The lower half of a child's infrared remote holds its cells, board and emitter, and stands flat on a table; 100,000 are needed a year. With the datum at the seam under the middle of the keypad (y toward the nose), it meets an upper half that runs from y −77 to 34 and is up to 76 mm wide, and takes two AA cells side by side at 15 mm pitch, centred on y −36 and loaded from below through a door. Spring contacts slide in from below at the cells' ends: two single ones at the rear, whose solder tags pass the bay's roof, and a bridge at the front. The upper half brings a lip 0.9 mm deep and four 4.6 mm screw bosses, at (±15.5, 22.5) and (±23.3, −60). A 48 mm round board is held at (±9.5, 4), a 5 mm LED with legs 2.54 mm apart looks out of the nose on the seam and must not be pushed in, and a soft aerial with a 6 mm neck leaves the nose at x −24.

One ABS moulding makes the grip, the cell bay and the seats, all drawn at right angles to the seam.

- The flat foot lies 13.5 mm under the seam. A bay for 14.5 mm cells above it has to rise past the seam, to 4.5 mm.
- The board overlaps the end of the bay, so its two posts hold it at 4.7 mm, just clear of the roof.
- In the nose, a rib 1.2 mm thick at its foot and 0.9 mm at its top stands between the LED's legs and backs its base. A push on the dome goes into the rib and not into the solder.
- Half of the aerial's collar is moulded here, so closing the remote traps the neck.
- A step round the edge takes the upper half's lip.
- Four wells let screws in from below, out of sight in use.
- The bay's mouth has a ledge for the door, two pockets at one end and a screw boss at the other.

The part in FreeCAD (millimetres):

```python
"""Remote bottom."""

import math
import FreeCAD as App
import Part
from FreeCAD import Vector

WALL, DRAFT, LEAN = 1.7, 0.6, 0.035  # shell wall; least draft in degrees; slope of sculpted shells at their seam
PLAY, CEMENT = 0.2, 0.05  # running clearance of moulded fits; gap in a cemented joint
PILOT = 1.84
PILOT_L = 8
CLEAR = 2.6
BOSS_D, WELL_D, WELL_FLOOR = 4.6, 5.2, 2  # screw bosses, and the wells that reach them from below
LIP_H, LIP_SKIN, LIP_PLAY = 0.9, 0.8, 0.1  # the stepped lip of each seam, and the skin that laps over it
LED_D = 5
ROOT_R = 0.4
HEAD_SINK = 2
PAN_T = 1.6
CELL_L = 50.3
CELL_PITCH = 15
CELL_Z = 9
CONTACT_T = 0.25
TAG = (3.4, 12.6)
LEAF_L = 7.6
LEAF_ANGLE = 18
LEAF_R = 1.2
LEAF_RISE = CONTACT_T + LEAF_R * (1 - math.cos(math.radians(LEAF_ANGLE))) + LEAF_L * math.sin(math.radians(LEAF_ANGLE))
BAY_Y, BAY_ROOF, BAY_WALL = CELL_L / 2 + LEAF_RISE - 0.15, 16.6, 1.4  # the contacts' leaves press on the cells
DOOR_LAP = 2.5
DOOR_Y = 33
DOOR_SCREW_Y = 36
DOOR_HOOK = 3
HOOK_W = 10
HOOK_TOP = 3.1
CUP_D = 7.4
CUP_TOP = HEAD_SINK + 1.5
RIB_T = 1.2
REMOTE = [(-77, 20, 8, 9), (-75.5, 27, 13, 15), (-62, 28.5, 14, 16), (-46, 27, 14, 16), (-34, 25.5, 14.5, 16), (-16, 33, 15.5, 16), (4, 36, 16, 16),
    (22, 30, 15, 15), (32, 17, 10, 10), (34, 7, 5, 5)]
DECK = 13.6
REMOTE_FOOT = -13.5
REMOTE_BAY = -36
REMOTE_BOARD_Z = 4.7
REMOTE_BOARD_HOLES = [(9.5, 4), (-9.5, 4)]
REMOTE_SCREWS, AERIAL_X, EMITTER_Y = [(15.5, 22.5), (-15.5, 22.5), (23.3, -60), (-23.3, -60)], -24, 29.5
EMITTER_RIB_Y, EMITTER_RIB_Z = 20, (-3.4, 1.5)  # a rib behind the emitter: its rear edge, the floor of its notch and its top
AERIAL_Y, AERIAL_R = (24.2, 27.2, 29, 52), (3.9, 3, 3.8, 2.2)  # its flange and neck inside the collar, then its root and tip


def station(axis, at, u, v):
    """A point on the plane across an axis; (u, v) is (y, z), (x, z) or (x, y)."""
    return {"X": Vector(at, u, v), "Y": Vector(u, at, v), "Z": Vector(u, v, at)}[axis]


def outline(axis, at, corners, grow=0.0):
    """A closed outline through corners (u, v) or (u, v, radius), grown outward."""
    if sum(a[0] * b[1] - b[0] * a[1] for a, b in zip(corners, corners[1:] + corners[:1])) < 0:
        corners = corners[::-1]
    spots, bends = [Vector(c[0], c[1], 0) for c in corners], []
    for k, corner in enumerate(corners):
        come = (spots[k] - spots[k - 1]).normalize()
        go = (spots[(k + 1) % len(spots)] - spots[k]).normalize()
        spot = spots[k] + Vector(come.y + go.y, -come.x - go.x, 0) * (grow / (1 + come.dot(go)))
        turn = math.atan2(come.cross(go).z, come.dot(go))
        if len(corner) < 3:
            bends.append([spot])
            continue
        radius = max(corner[2] + math.copysign(1, turn) * grow, 0.15)
        back = radius * math.tan(abs(turn) / 2)
        middle = spot + (go - come).normalize() * (radius * (1 / math.cos(turn / 2) - 1))
        bends.append([spot - come * back, middle, spot + go * back])
    bends = [[station(axis, at, p.x, p.y) for p in bend] for bend in bends]
    edges = []
    for bend, after in zip(bends, bends[1:] + bends[:1]):
        if len(bend) == 3:
            edges.append(Part.Arc(*bend).toShape())
        edges.append(Part.LineSegment(bend[-1], after[0]).toShape())
    return Part.Wire(edges)


def both(half):
    """An outline that is symmetric about its v axis."""
    return [*half, *((-c[0], *c[1:]) for c in half[::-1] if c[0])]


def oblong(u0, u1, v0, v1):
    return [(u0, v0), (u1, v0), (u1, v1), (u0, v1)]


def slope(length, draft=DRAFT):
    return abs(length) * math.tan(math.radians(draft))


def prism(axis, corners, start, end, draft=0.0, grow=0.0):
    """An outline extruded along an axis; with draft it narrows on its way."""
    first = outline(axis, start, corners, grow)
    if not draft:
        return Part.Face(first).extrude(station(axis, end - start, 0, 0))
    return Part.makeLoft([first, outline(axis, end, corners, grow - slope(end - start, draft))], True, True)


def pin(axis, at, d, start, end, draft=0.0):
    """A round pin, boss or hole of diameter d at its start, along y or z."""
    a, b = (station(axis, s, *at) for s in (start, end))
    height = abs(end - start)
    if draft:
        shape = Part.makeCone(d / 2, d / 2 - slope(height, draft), height)
    else:
        shape = Part.makeCylinder(d / 2, height)
    x_dir, z_dir = Vector(-1, 0, 0), (b - a).normalize()
    shape.Placement = App.Placement(a, App.Rotation(x_dir, z_dir.cross(x_dir), z_dir, "ZXY"))
    return shape


def turned(profile):
    """A profile of (radius, place along the axis) revolved about Y."""
    section = Part.Face(outline("Z", 0, [(-c[0], *c[1:]) for c in profile]))
    return section.revolve(Vector(0, 0, 0), Vector(0, 1, 0), 360)


def spline(points, periodic=False):
    """A smooth curve with its points at even steps of the parameter."""
    curve = Part.BSplineCurve()
    curve.interpolate(Points=points, PeriodicFlag=periodic, Parameters=[float(k) for k in range(len(points) + periodic)])
    return curve.toShape()


def oval(axis, sections):
    """A loft through ellipses: (place along the axis, u, v, half size in u, half size in v)."""
    unit = [(math.cos(k * math.pi / 8), math.sin(k * math.pi / 8)) for k in range(16)]
    wires = [Part.Wire([spline([station(axis, s, u + a * c, v + b * r) for r, c in unit], True)]) for s, u, v, a, b in sections]
    return Part.makeLoft(wires, True, True)


def box(x0, x1, y0, y1, z0, z1):
    return Part.makeBox(abs(x1 - x0), abs(y1 - y0), abs(z1 - z0), Vector(min(x0, x1), min(y0, y1), min(z0, z1)))


def blended(rows):
    """Rows with their corners rounded off."""
    out = [rows[0]]
    for k, (a, b) in enumerate(zip(rows, rows[1:])):
        out.append(tuple((p + q) / 2 for p, q in zip(a, b)))
        out.append(tuple((p + 6 * q + r) / 8 for p, q, r in zip(a, b, rows[k + 2])) if k + 2 < len(rows) else b)
    return out


def swell(rows, grow=0.0, lean=LEAN, full=3.6):
    """A sculpted body along y that swells toward +x. Rows: place, half width, reach."""
    grid = []
    for place, w, reach in blended(rows):
        line = []
        for k in range(15):
            c, s = math.cos(k * math.pi / 14), math.sin(k * math.pi / 14)
            f = (abs(c) ** full + abs(s) ** full) ** (-1 / full)
            rise = reach * s * f
            line.append(Vector(rise, place, (w - lean * rise) * c * f))
        grid.append([line[0] + Vector(-1, 0, lean) * (line[0] - line[1]).Length, *line,
            line[-1] - Vector(1, 0, lean) * (line[-1] - line[-2]).Length])

    def way(points, k):
        a, b = points[k] - points[max(k - 1, 0)], points[min(k + 1, len(points) - 1)] - points[k]
        return a * (b.Length / a.Length) + b * (a.Length / b.Length) if a.Length and b.Length else a + b

    sections = []
    for i, line in enumerate(grid):
        points = [p - way([g[j] for g in grid], i).cross(way(line, j)).normalize() * grow for j, p in enumerate(line)]
        if i in (0, len(grid) - 1):
            level = sum(p.y for p in points) / len(points)
            points = [Vector(p.x, level, p.z) for p in points]
        sections.append(Part.Wire([spline(points), Part.LineSegment(points[-1], points[0]).toShape()]))
    return Part.makeLoft(sections, True, False, False, 8)


def pilot(axis, at, mouth, way, depth=PILOT_L):
    """The hole in which a screw forms its thread."""
    return pin(axis, at, PILOT, mouth, mouth + way * depth, DRAFT)


def cell_places(count):
    return [(k - (count - 1) / 2) * CELL_PITCH for k in range(count)]


def door_outline(count):
    x = count * CELL_PITCH / 2 + DOOR_LAP
    return both([(x, -DOOR_Y, 1.5), (x, DOOR_Y, 1.5), (4.5, DOOR_Y), (4.5, DOOR_SCREW_Y + 4.2, 3)])


def bay_body(count):
    """The outside of a bay for cells along y, with the ledge and the screw boss for its door."""
    x = count * CELL_PITCH / 2 + BAY_WALL
    walls = prism("Z", oblong(-x, x, -BAY_Y - BAY_WALL - 0.2, BAY_Y + BAY_WALL + 0.2), 1, BAY_ROOF + BAY_WALL, DRAFT)
    return walls.fuse([prism("Z", door_outline(count), 0.3, 3, grow=1.5),
        pin("Z", (0, DOOR_SCREW_Y), CUP_D + 3.2, 1, CUP_TOP + 1.4, DRAFT),
        pin("Z", (0, DOOR_SCREW_Y), BOSS_D + 0.2, 1, CUP_TOP + PILOT_L + 1.2, DRAFT)])


def bay(count):
    """The same, rounded along its roof and where its walls meet the ledge."""
    body = bay_body(count)
    body = body.makeFillet(BAY_WALL, [e for e in body.Edges if e.BoundBox.ZMin > BAY_ROOF])
    x = count * CELL_PITCH / 2 + DOOR_LAP
    roots = [e for e in body.Edges if abs(e.CenterOfMass.z - 3) < 0.1 and abs(e.CenterOfMass.x) < x and abs(e.CenterOfMass.y) < DOOR_Y - 3]
    return body.makeFillet(BAY_WALL / 2, roots)


def hook_places(count):
    return [s * (count - 1) * CELL_PITCH * 0.45 for s in (1, -1)]


def hook_pockets(count):
    w = HOOK_W / 2 + 0.3
    return [box(c - w, c + w, -DOOR_Y - DOOR_HOOK - 0.5, -DOOR_Y + 3.6, PAN_T, HOOK_TOP + 1.4) for c in hook_places(count)]


def bay_room(count, tags, ends):
    """What is cut from a bay. tags: where single contacts pass its roof; ends: where two contacts share an end wall."""
    x, lip = count * CELL_PITCH / 2, BAY_Y - 0.85
    dividers = [prism("Z", oblong(c - 0.7, c + 0.7, -18, 18), BAY_ROOF + 1, CELL_Z + 2.6, DRAFT) for c in cell_places(count - 1)]
    corner = [(x - 2.8, lip - 1.4), (x + 1, lip - 1.4), (x + 1, BAY_Y + 1), (x - 0.68, BAY_Y + 1), (x - 0.68, lip), (x - 2.8, lip)]
    ribs = [prism("Z", [(s * u, t * v) for u, v in corner], BAY_ROOF + 1, 2.5, DRAFT) for s in (1, -1) for t in (1, -1)]
    ribs += [prism("Z", [(c + u, t * v) for u, v in both([(2.4, lip - 1.4), (2.4, lip), (0.68, lip), (0.68, BAY_Y + 1)])], BAY_ROOF + 1, 2.5, DRAFT)
        for c, t in ends]
    room = prism("Z", oblong(-x, x, -BAY_Y - 0.2, BAY_Y + 0.2), 0, BAY_ROOF, DRAFT).cut(dividers)
    room = room.makeFillet(BAY_WALL / 2, [e for e in room.Edges if e.BoundBox.ZMin > BAY_ROOF - 0.1])
    return [room.cut(ribs), prism("Z", door_outline(count), -4, PAN_T, grow=PLAY),
            pin("Z", (0, DOOR_SCREW_Y), CUP_D + 0.6, 1, CUP_TOP, DRAFT), pilot("Z", (0, DOOR_SCREW_Y), CUP_TOP, 1),
            *hook_pockets(count),
            *(box(c - TAG[0] / 2 - 0.1, c + TAG[0] / 2 + 0.1, t * lip, t * (BAY_Y + 0.02), BAY_ROOF - 1, BAY_ROOF + 3) for c, t in tags)]


REMOTE_BAY_AT = Vector(0, REMOTE_BAY, REMOTE_FOOT)


def remote_body(side, grow=0.0):
    """The upper (1) or lower (-1) half, with its deck or foot flat."""
    rows = [(y, w, above if side > 0 else below) for y, w, above, below in REMOTE]
    flat = (DECK if side > 0 else -REMOTE_FOOT) + grow
    body = swell(rows, grow).common(prism("X", oblong(REMOTE[0][0] + 0.1, REMOTE[-1][0] - 0.1, -50, 50), -3, flat, 1.5, grow))
    return body.Solids[0].rotated(Vector(0, 0, 0), Vector(0, 1, 0), -90 * side)


def emitter_seat():
    return pin("Y", (0, 0), LED_D + 0.1, EMITTER_Y, 40)


def emitter_rib():
    """It stands between the emitter's legs and takes a push on the dome. Under the emitter it runs on into the nose."""
    back, (floor, top) = EMITTER_Y - 1 - CEMENT, EMITTER_RIB_Z
    notch = [(back, floor, ROOT_R), (45, floor), (45, 5), (back - slope(5 - floor), 5)]
    return prism("Z", oblong(-RIB_T / 2, RIB_T / 2, EMITTER_RIB_Y, 40), REMOTE_FOOT + 1, top, DRAFT).cut(prism("X", notch, -RIB_T, RIB_T))


def remote_ears(grow=0.0):
    return [oval("X", [(s * (x + grow), -1, 0, max(a + grow, 1), max(b + grow, 0.8))
        for x, a, b in ((28, 14.5, 10.5), (35.5, 14, 10), (37, 12.5, 8.6), (37.8, 1, 0.8))]) for s in (1, -1)]


def remote_room(grow):
    return [remote_body(1, grow), *remote_ears(grow)]


def seam_prisms(depth, height):
    """The outlines of the shell in its seam, at a depth under the skin, extruded to a height each way."""
    sheet = Part.makePlane(200, 200, Vector(-100, -120, 0))
    return [face.translated(Vector(0, 0, -height)).extrude(Vector(0, 0, 2 * height))
        for body in remote_room(-depth) for face in sheet.common(body).Faces]


def rebate():
    """The step in the lower half that takes the lip of the upper one."""
    first, *more = seam_prisms(LIP_SKIN, LIP_H + LIP_PLAY)
    return first.fuse(more).cut(seam_prisms(WALL + 0.3 + LIP_PLAY, LIP_H + LIP_PLAY + 1))


def aerial_seat():
    flange, neck, step = AERIAL_R[0] + 0.15, AERIAL_R[1] + 0.05, AERIAL_Y[1] + 0.05
    seat = turned([(0, 19), (flange, 19), (flange, step), (neck, step + 0.05), (neck, 31), (0, 31)])
    return seat.translated(Vector(AERIAL_X, 0, 0))


aerial = turned([(0, 17), (5.6, 17), (5.2, AERIAL_Y[2] - 0.05, 1), (0, AERIAL_Y[2] + 0.05)]).translated(Vector(AERIAL_X, 0, 0))  # its collar
waist = [prism("Z", [(s * 14, -36, 2), (s * 40, -29), (s * 40, -45), (s * 14, -41, 2)], -20, 20) for s in (1, -1)]
half = box(-50, 50, -90, 60, 0, -30)
posts = [pin("Z", at, WELL_D + 2.4, 1, -20, -DRAFT) for at in REMOTE_SCREWS]
posts += [emitter_rib()]

proud = remote_body(-1, 0.5)
bands = [band.common(proud).common(box(-45, 45, -50, -20, REMOTE_FOOT + 0.6, 20)) for band in waist]
shell = remote_body(-1).fuse([*remote_ears(), aerial, *bands])
shell = shell.cut([remote_body(-1, -WALL), *remote_ears(-WALL)])
shell = shell.common(half)

post_room = remote_body(-1, -WALL / 2).common(half).fuse(remote_body(1, -WALL - 0.15))
shell = shell.fuse([post.common(post_room) for post in posts])

shell = shell.fuse([bay(2).translated(REMOTE_BAY_AT),
    *(pin("Z", at, BOSS_D, REMOTE_BOARD_Z, REMOTE_FOOT + 1, -DRAFT) for at in REMOTE_BOARD_HOLES)])
shell = shell.cut([room.translated(REMOTE_BAY_AT) for room in bay_room(2, [(x, -1) for x in cell_places(2)], [(0, -1)])])
shell = shell.cut([*(pilot("Z", at, REMOTE_BOARD_Z, -1) for at in REMOTE_BOARD_HOLES), rebate()])
shell = shell.cut([hole for at in REMOTE_SCREWS for hole in (
    pin("Z", at, BOSS_D + 0.25, 2, 0), pin("Z", at, CLEAR, 1, -5), pin("Z", at, WELL_D, -WELL_FLOOR, -20, -DRAFT))])
shell = shell.cut([emitter_seat(), aerial_seat()])

result = shell.removeSplitter()
Part.show(result)
```
